- One of three blades of a drone's clockwise propeller, seen from above.
- Datum: the rotor's axis; r is the distance from it.
- Pivot at r = 19: a steel bush, 7 mm outside and 5 mm long, clamped between two flat faces. Two washers, 15 mm outside and 0.4 mm thick, share that gap. The blade swings freely up to 106° either way and straightens by its own spin.
- The support below and above is 16 mm wide at the pivot.
- The next rotor's axis is 493 mm away, so stay within r = 240.
- The three blades together give 18 N at 3,200 rpm and 34 N at 4,400 rpm.
- Sets of three are matched within 2 g mm by their moment about the rotor's axis (weight times the distance of its centre), so copies must repeat closely.
- Sun, rain, occasional grass; 900 a year.

Nine hundred twisted, matching blades a year justify a mould. I use nylon with 30% glass for stiffness.

The root is 4 mm thick, so with two washers in the 5 mm gap it has 0.2 mm of play. Its eye is 7.2 mm on the 7 mm bush. The heel is cut flat, which gives the gate a place away from the aerofoil.

At r = 235 the tip stays inside the limit. Pitch falls from 23° near the root to 9.5° at the tip, which advances about 235 mm a turn at r = 150. Seen from above, the blade is widest, 40 mm, at r = 70 and narrows to 9 mm. Thickness drops from about 4.4 to 1.1 mm, with edges of 0.8 mm over most of the span, so that they fill.

At the washer's edge, bending by 11.3 N × 138 mm on a 16 × 4 mm section gives 37 MPa. It is worst at r = 37, where the edges have thinned to 2.8 mm: 11.3 N × 127.5 mm on a section modulus of about 36 mm³ gives 40 MPa. The spin pulls as well: about 19 g centred near r = 100 makes 400 N at 4,400 rpm, which adds 6 MPa there and 11 MPa across the eye, where only 8.8 × 4 mm is left.

CAD program (FreeCAD, mm):

```python
"""Propeller blade CW."""

import math
import FreeCAD as App
import Part
from FreeCAD import Vector

ROOT_T = 4
PIVOT_R = 19
LOBE_R = 8
BLADE_HEEL = PIVOT_R - LOBE_R + 0.5
ROOT_EYE = 7.2
BLADE = [
    (28, LOBE_R, -LOBE_R, 0, ROOT_T, 0, ROOT_T),
    (37, 8, -8.5, 9, 4.2, 0.2, 2.8),
    (52, 12, -17, 23, 4.1, 1, 1.2),
    (70, 15, -25, 23, 3.8, 1.6, 0.8),
    (100, 14, -23, 19.5, 3.2, 1.5, 0.8),
    (150, 11, -17, 14, 2.4, 1.1, 0.8),
    (200, 7, -12, 11, 1.7, 0.7, 0.8),
    (225, 4, -10, 10, 1.3, 0.4, 0.8),
    (235, 0, -9, 9.5, 1.1, 0.2, 0.8),
]


def eased(rows, count, measured):
    """Rows at even steps, on curves that pass through the given ones and never overshoot them."""
    steps = [math.hypot(b[0] - a[0], max(abs(b[i] - a[i]) for i in measured)) for a, b in zip(rows, rows[1:])]
    rates = [[(v - u) / h for u, v in zip(a, b)] for a, b, h in zip(rows, rows[1:], steps)]
    slopes = [rates[0], *([2 * p * q / (p + q) if p * q > 0 else 0 for p, q in zip(a, b)] for a, b in zip(rates, rates[1:])), rates[-1]]
    out = []
    for i in range(count):
        s, k = i * sum(steps) / (count - 1), 0
        while k < len(steps) - 1 and s > steps[k]:
            s, k = s - steps[k], k + 1
        t, h = s / steps[k], steps[k]
        out.append([(1 + 2 * t) * (1 - t) ** 2 * a + t * (1 - t) ** 2 * h * p + t * t * (3 - 2 * t) * b + t * t * (t - 1) * h * q
                    for a, b, p, q in zip(rows[k], rows[k + 1], slopes[k], slopes[k + 1])])
    return out


def blade_point(row, hand, u, rise=0.0):
    """The point u of the way from the leading to the trailing edge, rise above the chord."""
    r, lead, trail, pitch = row[:4]
    y = lead + u * (trail - lead)
    return Vector(r, hand * y, (y - (lead + trail) / 4) * math.tan(math.radians(pitch)) + rise)


def blade_curve(row, hand, side):
    """The poles of the upper face (side 1), the camber line (0) or the lower face (-1)."""
    thick, camber, land = row[4:]
    belly = (camber + side * (thick - land) / 2) * 4 / 3
    return [blade_point(row, hand, u, side * land / 2 + h) for u, h in ((0, 0), (0.1, belly), (0.5, belly), (1, 0))]


def bezier(*poles):
    curve = Part.BezierCurve()
    curve.setPoles(list(poles))
    return curve.toShape()


def blade_face(row, hand, side):
    """A face as two tangent curves: half of the round nose, and the run to the trailing edge."""
    corner, *poles = blade_curve(row, hand, side)
    blend = corner + (poles[0] - corner) * 0.5
    return [bezier(blade_point(row, hand, 0), corner, blend), bezier(blend, *poles)]


def blade_section(row, hand):
    back, face = blade_face(row, hand, 1), blade_face(row, hand, -1)
    trailing = Part.makeLine(blade_curve(row, hand, 1)[-1], blade_curve(row, hand, -1)[-1])
    return Part.Wire([*back, trailing, *face[::-1]])


def blade_rows():
    return eased(BLADE, 80, (1, 2))


def blade_root():
    base = Vector(PIVOT_R, 0, -ROOT_T / 2)
    lug = Part.makeCylinder(LOBE_R, ROOT_T, base)
    lug = lug.fuse(Part.makeBox(BLADE[0][0] - PIVOT_R, 2 * LOBE_R, ROOT_T, Vector(PIVOT_R, -LOBE_R, -ROOT_T / 2)))
    lug = lug.removeSplitter()
    # flat for the gate
    lug = lug.cut(Part.makeBox(BLADE_HEEL, 4 * LOBE_R, 2 * ROOT_T, Vector(0, -2 * LOBE_R, -ROOT_T)))
    return lug.cut(Part.makeCylinder(ROOT_EYE / 2, 2 * ROOT_T, Vector(PIVOT_R, 0, -ROOT_T)))


hand = -1

# solid, not ruled, not closed, degree up to 8
blade = Part.makeLoft([blade_section(row, hand) for row in blade_rows()], True, False, False, 8)

result = blade_root().fuse(blade)
Part.show(result)
```
